- Hangs a stepping motor under a round gear case, closes the case and keeps the motor's pinion midway between three gears.
- Datum: motor axis at the case's lower face; z up, in mm.
- Motor: NEMA 23, pilot 38.1 × 1.6, four holes on a 47.14 square for M4 screws from below, shaft 8 × 21; 0.7 kg, 1.2 N m peak.
- Case: 96 across, with a register bore 76 across and 2.5 deep. Three M5 screws on a radius of 42, at 90°, 210° and 330°, come from below and run on through the case.
- Gears: module 1, centres 20 from the pinion's, backlash 0.1. The pinion's teeth lie at z 10.9 to 18.9; the gears' hubs come down to z 3.9.
- The gears run in grease.
- Yearly need: 200.

The pinion meshes with three gears at once, so an error in its place tightens one mesh while it slackens another. The plate therefore centres on both neighbours. Its spigot is 75.96 in the 76 register, and its pilot hole 38.2 on the motor's 38.1. At worst the pinion is 0.02 + 0.05 = 0.07 off centre, which takes up 2 × 0.07 × tan 20° = 0.05 of the 0.1 backlash.

It is milled from 6061 plate, with pilot, spigot and holes in one set-up, because that is what keeps the two fits concentric.

- The flange is 3 thick, so the motor's 21 shaft ends at z 18 and fills nearly the whole pinion. A thicker flange would lower it.
- The spigot brings the thickness to 4.76 where the M4 threads are: 4.76/0.7 = 6.8 turns, against 4.3 in the flange alone. It stays 2.1 below the gears' hubs.
- The M5 holes are 5.5 and lie outside the spigot.

CAD program (build123d, mm):

```python
"""Stepper plate. Its z = 0 is the face that meets the motor, 3 below the case's lower face."""

import math
from functools import cache
from build123d import *

def polar(length, angle, start=(0, 0)):
    return (start[0] + length * math.cos(math.radians(angle)), start[1] + length * math.sin(math.radians(angle)))


def span(size, middle=0):
    return (middle - size / 2, middle + size / 2)


def grid(xs, ys):
    return [(x, y) for y in ys for x in xs]


FLAT_5 = 4.76
PLAY = 0.04
EDGE = 0.3
CLEAR = {3: 3.4, 4: 4.5, 5: 5.5, 6: 6.6, 8: 9, 10: 11}
CASE_D = 96
REGISTER_D = 76
STEPPER_FLANGE = 3
CASE_SCREWS = [polar(42, a) for a in (90, 210, 330)]
STEPPER_P = 47.14
STEPPER_PILOT = 38.1
STEPPER_HOLES = grid(span(STEPPER_P), span(STEPPER_P))


def rod(d, z0, z1, *spots, mode=Mode.ADD):
    with Locations(*[(*at, (z0 + z1) / 2) for at in spots or [(0, 0)]]):
        Cylinder(d / 2, abs(z1 - z0), mode=mode)


def drill(d, z0, z1, *spots):
    rod(d, z0, z1, *spots, mode=Mode.SUBTRACT)


def outline(points, radius=0):
    if sum(a[0] * b[1] - b[0] * a[1] for a, b in zip(points, [*points[1:], points[0]])) < 0:
        points = points[::-1]
    with BuildSketch() as sketch:
        Polygon(*points, align=None)
        if radius:
            fillet(sketch.vertices(), radius)
    return sketch.sketch


def section(*points):
    """Half of a turned piece, from (diameter, z) points."""
    return Plane.XZ * outline([(d / 2, z) for d, z in points])


def stepped(start, *steps, bore=0, edge=EDGE):
    """Half of a stepped shaft from z = start upward; each step is (diameter, z of its end). edge: the chamfer of both ends, or a pair."""
    points, z = [], start
    for d, end in steps:
        points += [(d, z), (d, end)]
        z = end
    if edge:
        (d0, z0), (d1, z1), (low, high) = points[0], points[-1], edge if isinstance(edge, tuple) else (edge, edge)
        points = [(d0 - 2 * low, z0), (d0, z0 + low), *points[1:-1], (d1, z1 - high), (d1 - 2 * high, z1)]
    return section((bore, start), *points, (bore, z))


@cache
def make_stepper_plate():
    with BuildPart() as plate:
        revolve(stepped(0, (CASE_D, STEPPER_FLANGE), (REGISTER_D - PLAY, FLAT_5), edge=0), Axis.Z)
        drill(STEPPER_PILOT + 0.1, 0, FLAT_5)  # NEMA 23
        drill(4, 0, FLAT_5, *STEPPER_HOLES)
        drill(CLEAR[5], 0, FLAT_5, *CASE_SCREWS)
    return plate.part


result = make_stepper_plate()
```
